- Coat hook under the rear tube of a hat shelf; coats and bags hang on it by loops or straps.
- Datum: the axis of that tube, which is horizontal, 19 mm in diameter and 50 mm from the wall.
- Fixing: one countersunk M4 x 30 screw, straight down through the tube, its head flush with the top. 11 mm of it reaches below the tube.
- Load: 50 N, possibly all on one side.
- It must not turn about the screw, and a loop must not slide off.
- Coats on hangers come to within 52 mm in front of the datum.
- No sharp edges; black; damp cloth.
- Two a rack, so 6,000 a year.

With the wall behind and hanging coats in front, the hook spreads sideways: two prongs in one plane along the tube, 66 mm across. That plane is also the parting plane for a die casting in aluminium A380, with round sections, so that the prongs have no sharp edges.

On top, a hollow saddle 24 mm long fits the tube and stops the hook turning. Its lips stand 2.5 mm above the bottom of the hollow and would lock the two die halves in, so the die needs a slide from above to form it. With 50 N on one prong, 22.5 mm out, the tilt is 1,125 N mm. Over half the saddle's length that adds 94 N to the screw. The same moment on the 6.8 mm prong gives 36 MPa at most, and the bar thickens to 8.6 mm in the middle. The tips rise about 9 mm above the bar to keep loops on.

The stem is 9.5 mm across at the top, which leaves 2.75 mm round the M4 thread. The thread is 13 mm deep for the screw's 11 mm, so the screw clamps before it bottoms. Tumbling and black powder coat finish it.

The model, in FreeCAD:

```python
"""Hook."""

import math

import FreeCAD as App
import Part
from FreeCAD import Vector

TUBE_D = 19
TUBE_R = TUBE_D / 2
DRAFT = 1
HOOK_SCREW_D = 4
SADDLE_L, SADDLE_W, SADDLE_H, SADDLE_TOP = 24, 14, 5.5, -6.8
STEM_TOP_D, STEM_FOOT_D, CROWN_D, PRONG_D = 9.5, 8, 8.6, 6.8
ELBOW_R, STEM_BLEND = 4, 3.5
CROWN_Z, ELBOW, PRONG_TIP = -53, (22.5, -50.5), (31.5, -38.5)
HOOK_THREAD_L, HOOK_PILOT_D, HOOK_PILOT_L = 13, 3.3, 16


def make_section(diameter, centre, axis):
    # the seam lies on the +Y side
    circle = Part.Circle(centre, axis, diameter / 2)
    circle.XAxis = Vector(0, 1, 0)
    return Part.Wire([circle.toShape()])


def make_hook_casting():
    origin, x_axis = Vector(0, 0, 0), Vector(1, 0, 0)
    turn_axis = Vector(0, -1, 0)  # turns +X toward +Z

    # prongs
    bar_angle = math.atan2(ELBOW[1] - CROWN_Z, ELBOW[0])
    tip_angle = math.atan2(PRONG_TIP[1] - ELBOW[1], PRONG_TIP[0] - ELBOW[0])
    half_turn = (tip_angle - bar_angle) / 2
    inward = (bar_angle + tip_angle + math.pi) / 2

    def from_elbow(distance, angle):
        return Vector(
            ELBOW[0] + distance * math.cos(angle), 0, ELBOW[1] + distance * math.sin(angle)
        )

    tangent = ELBOW_R * math.tan(half_turn)
    start = from_elbow(-tangent, bar_angle)
    centre = from_elbow(ELBOW_R / math.cos(half_turn), inward)
    end = from_elbow(tangent, tip_angle)

    right_axis = Vector(math.cos(bar_angle), 0, math.sin(bar_angle))
    right = make_section(PRONG_D, start, right_axis)
    elbow = Part.Face(right).revolve(centre, turn_axis, math.degrees(2 * half_turn))
    reach = Vector(PRONG_TIP[0], 0, PRONG_TIP[1]) - end
    prong = elbow.fuse(Part.Face(make_section(PRONG_D, end, reach)).extrude(reach))
    tip = max(prong.Faces, key=lambda face: face.CenterOfMass.z)
    prong = prong.makeFillet(PRONG_D / 2 - 0.2, tip.Edges)

    # the bar between them swells toward the crown
    left_axis = Vector(right_axis.x, 0, -right_axis.z)
    waist_d = (CROWN_D + PRONG_D) / 2
    waist = start - right_axis * (ELBOW[0] / 3)
    bar = Part.makeLoft(
        [
            make_section(PRONG_D, Vector(-start.x, 0, start.z), left_axis),
            make_section(waist_d, Vector(-waist.x, 0, waist.z), left_axis),
            make_section(CROWN_D, Vector(0, 0, CROWN_Z), x_axis),
            make_section(waist_d, waist, right_axis),
            right,
        ],
        True, False, False, 8,
    )
    hook = prong.fuse(prong.mirror(origin, x_axis)).fuse(bar)

    # stem, blended into the bar
    stem = Part.Face(Part.makePolygon([
        Vector(0, 0, CROWN_Z),
        Vector(0, STEM_FOOT_D / 2, CROWN_Z),
        Vector(0, STEM_TOP_D / 2, -TUBE_R - 1),
        Vector(0, 0, -TUBE_R - 1),
        Vector(0, 0, CROWN_Z),
    ])).revolve(origin, Vector(0, 0, 1), 360)
    hook = hook.fuse(stem)
    blend = [
        edge
        for face in hook.Faces if isinstance(face.Surface, Part.Cone)
        for edge in face.Edges if isinstance(edge.Curve, Part.BSplineCurve)
    ]
    hook = hook.makeFillet(STEM_BLEND, blend)

    # saddle: a core with a drafted rim, rounded at the corners
    corner_r = 1.2
    x = SADDLE_L / 2 - corner_r
    bottom, top = SADDLE_TOP - SADDLE_H + corner_r, SADDLE_TOP - corner_r
    end_r = corner_r - SADDLE_W / 2 * math.tan(math.radians(2 * DRAFT))
    profile = Part.Face(Part.makePolygon([
        Vector(0, -SADDLE_W / 2, 0),
        Vector(end_r, -SADDLE_W / 2, 0),
        Vector(corner_r, 0, 0),
        Vector(end_r, SADDLE_W / 2, 0),
        Vector(0, SADDLE_W / 2, 0),
        Vector(0, -SADDLE_W / 2, 0),
    ]))
    corners = [
        Vector(x, 0, bottom),
        Vector(x, 0, top),
        Vector(-x, 0, top),
        Vector(-x, 0, bottom),
    ]
    rim = []
    for i, corner in enumerate(corners):
        next_corner = corners[(i + 1) % 4]
        along = next_corner - corner
        side = profile.rotated(origin, turn_axis, 90 * i).translated(corner)
        rim.append(side.extrude(along))
        rim.append(side.translated(along).revolve(next_corner, turn_axis, 90))
    core = Part.makeBox(2 * x, SADDLE_W, top - bottom, Vector(-x, -SADDLE_W / 2, bottom))
    saddle = core.multiFuse(rim).removeSplitter()

    hook = hook.fuse(saddle)
    stem_top = App.BoundBox(
        -STEM_TOP_D / 2, -STEM_TOP_D / 2, SADDLE_TOP - SADDLE_H - 1,
        STEM_TOP_D / 2, STEM_TOP_D / 2, SADDLE_TOP - SADDLE_H + 1,
    )
    hook = hook.makeFillet(1, [e for e in hook.Edges if stem_top.isInside(e.CenterOfMass)])
    hook.fix(1e-7, 1e-7, 1e-3)
    return hook.cut(Part.makeCylinder(TUBE_R, 2 * SADDLE_L, Vector(-SADDLE_L, 0, 0), x_axis))


# pilot and screw holes, sunk from the tube's axis
down = Vector(0, 0, -1)
pilot = Part.makeCylinder(HOOK_PILOT_D / 2, TUBE_R + HOOK_PILOT_L, Vector(0, 0, 0), down)
screw = Part.makeCylinder(HOOK_SCREW_D / 2, TUBE_R + HOOK_THREAD_L, Vector(0, 0, 0), down)

result = make_hook_casting().cut(pilot).cut(screw)
Part.show(result)
```
